- Carries a toy quadcopter's propeller and takes its drive from a gear.
- Datum: the gear's underside, heights upwards.
- Gear: 0 to 3.4 mm, D-shaped bore of 1.54 mm with its flat 0.52 mm from the axis. It slides on from below and rests on a DIN 6799 clip, size 1.2.
- Two bronze bushes, bore 1.54 mm, at 3.6 to 6.6 mm and 17.6 to 20.6 mm.
- A nylon propeller adapter is pressed on from 20.8 mm; its bore is 1.37 mm, with a floor at 29.1 mm.
- The pod's underside is at -1.7 mm; nothing may stand below it.
- 4.2 mN m, 8,800 rpm. In a crash, 10 N sideways at 36.1 mm.
- Outdoors, unsealed. 800,000 a year.

Torque is no problem here: 4.2 mN m on a round of 1.25 mm, the depth left at the flat, is about 11 MPa. The crash decides the steel. 10 N acting 15.3 mm above the shoulder gives 153 N mm, and on the 1.4 mm tip that is about 570 MPa. Annealed stainless would bend; hardened 420 stays straight, resists rust and wears well in the bushes.

At 800,000 a year the blank is cut from wire and headed, with no turning. One blow forms the 1.4 mm tip and the tapered foot. The clip's groove, 1.2 mm at its root, and the knurl under the adapter are rolled before hardening. The journals and the flat are ground afterwards.

The journal is 1.5 mm, with 0.04 mm of play in the bushes. The flat stops at the top of the gear, so the bushes run on a full round. The groove lies below the gear, where no torque passes. The shaft is 30.4 mm long. At rest it drops by 0.2 mm, until the adapter sits on the upper bush; the foot is then still 0.2 mm inside the pod's underside. A shaft of 30.6 mm would be flush with the underside there, with nothing left for tolerances. The shorter foot still leaves 0.95 mm below the clip's groove.

CAD program (CadQuery, mm):

```python
"""Rotor shaft, foot down. The gear's underside, the datum of the brief, is at z = 8.2."""

import cadquery as cq

TUBE_LOW = 12.3
TUBE_TOP = 28.3
GEAR_LOW = 8.2
BUSH_FLANGE = 0.5
ROTOR_PLAY = 0.2  # at each bush
GEAR_TOP = TUBE_LOW - BUSH_FLANGE - ROTOR_PLAY
SHAFT_D = 1.5
SHAFT_TIP_D = 1.4
SHAFT_LOW = 6.9  # stays 0.2 inside the pod's underside when the adapter rests on the upper bush
SHAFT_TOP = 37.3
SHAFT_FLAT = 0.5
CIRCLIP_BORE = 1.2
GROOVE_W = 0.35
ADAPTER_LOW = TUBE_TOP + BUSH_FLANGE + ROTOR_PLAY


def slab(x0, x1, y0, y1, z0, z1):
    return cq.Workplane("XY", origin=(x0, y0, z0)).box(x1 - x0, y1 - y0, z1 - z0, centered=False)


def shaft_profile():
    """(radius, z) from the foot to the tip, without the groove and the flat."""
    r, tip = SHAFT_D / 2, SHAFT_TIP_D / 2
    return [(0, SHAFT_LOW), (r - 0.2, SHAFT_LOW), (r, SHAFT_LOW + 0.3), (r, ADAPTER_LOW - 0.15), (tip, ADAPTER_LOW), (tip, SHAFT_TOP - 0.3), (tip - 0.17, SHAFT_TOP), (0, SHAFT_TOP)]


groove = (
    cq.Workplane("XY", origin=(0, 0, GEAR_LOW - GROOVE_W))
    .circle(CIRCLIP_BORE / 2 + SHAFT_D)
    .circle(CIRCLIP_BORE / 2)
    .extrude(GROOVE_W)
)

shaft = (
    cq.Workplane("XZ")
    .polyline(shaft_profile())
    .close()
    .revolve(360, (0, 0, 0), (0, 1, 0))
    .cut(groove)
    .cut(slab(SHAFT_FLAT, SHAFT_D, -SHAFT_D, SHAFT_D, SHAFT_LOW, GEAR_TOP))
)

result = shaft
```
